Syringes on a dispensing robot are held by the body near the top, and this small piece steadies the nose just above the needle, so that the tip stays where it was taught. The nose has a collar 11 mm in diameter and about 8.5 mm long, and is pushed in from above by hand, partly out of sight. A mounting plate stands 16.1 mm behind the syringe's axis, with two countersunk holes for M3, 6 mm either side, at the middle of the collar. Moves load it sideways with less than 1 N. The operator changes syringes often, and must be able to fix the collar from the front with a screwdriver. Six hundred are needed a year.

With under 1 N to carry, access decides the shape more than strength. The ring is 8 mm high, to suit the collar, and bored 11.2 mm, so a syringe slides in easily. A 1.2 mm lead-in on the top edge finds the nose when the operator can't see it.

The 0.2 mm of play would let the needle wander. An M4 thread from the front, straight into the bore, takes a screw that pushes the collar against the back of the bore, always to the same side.

It is milled from 6061-T6 flat bar, 22 mm wide, then tapped in a jig and anodised blue. That leaves 5.4 mm of wall beside the bore. The front corners are cut back 5 mm. The rear face sits flat on the mounting plate and has two M3 threads, 6 mm deep.

The model, in CadQuery:

```python
"""Lower ring. The origin is on the syringe's axis, 52 mm above the ring's top; the front looks toward -Y."""

import math
import cadquery as cq

PITCH = {3: 0.5, 4: 0.7, 5: 0.8, 6: 1.0}
SPINE = (16.1, 21)  # the mounting plate's front and rear faces, behind the syringe's axis
LOWER_RING = (-60, -52)
LOWER_RING_W = 22
COLLAR_LEAD_IN = 1.2
LOWER_RING_SCREW_X = 6
COLLAR_D = 11


def tapped(m, depth):
    """A blind thread, drilled three pitches deeper."""
    core, end = (m - PITCH[m]) / 2, depth + 3 * PITCH[m]
    return (
        cq.Workplane("XY")
        .polyline([(0, 0), (m / 2, 0), (m / 2, -depth), (core, -depth), (core, -end), (0, -end - core * math.tan(math.radians(31)))])
        .close()
        .revolve(360, (0, 0), (0, 1))
    )


LOWER_RING_SCREWS = [(s * LOWER_RING_SCREW_X, sum(LOWER_RING) / 2) for s in (-1, 1)]
width = LOWER_RING_W
front = 13
corner = 5
bore = COLLAR_D + 0.2
heights = LOWER_RING
screws = LOWER_RING_SCREWS
lead_in = COLLAR_LEAD_IN

result = (
    cq.Workplane("XY", origin=(0, -front, heights[0]))
    .box(width, front + SPINE[0], heights[1] - heights[0], centered=(True, False, False))
    .edges("|Z and <Y")
    .chamfer(corner)
    .copyWorkplane(cq.Workplane("XY", origin=(0, 0, heights[1])))
    .cskHole(bore, bore + 2 * lead_in, 90)
    .copyWorkplane(cq.Workplane("XZ", origin=(0, -front, sum(heights) / 2)))
    .hole(4, front)
)

for x, z in screws:
    result = result.cut(tapped(3, 6).translate((x, SPINE[0], z)))
```
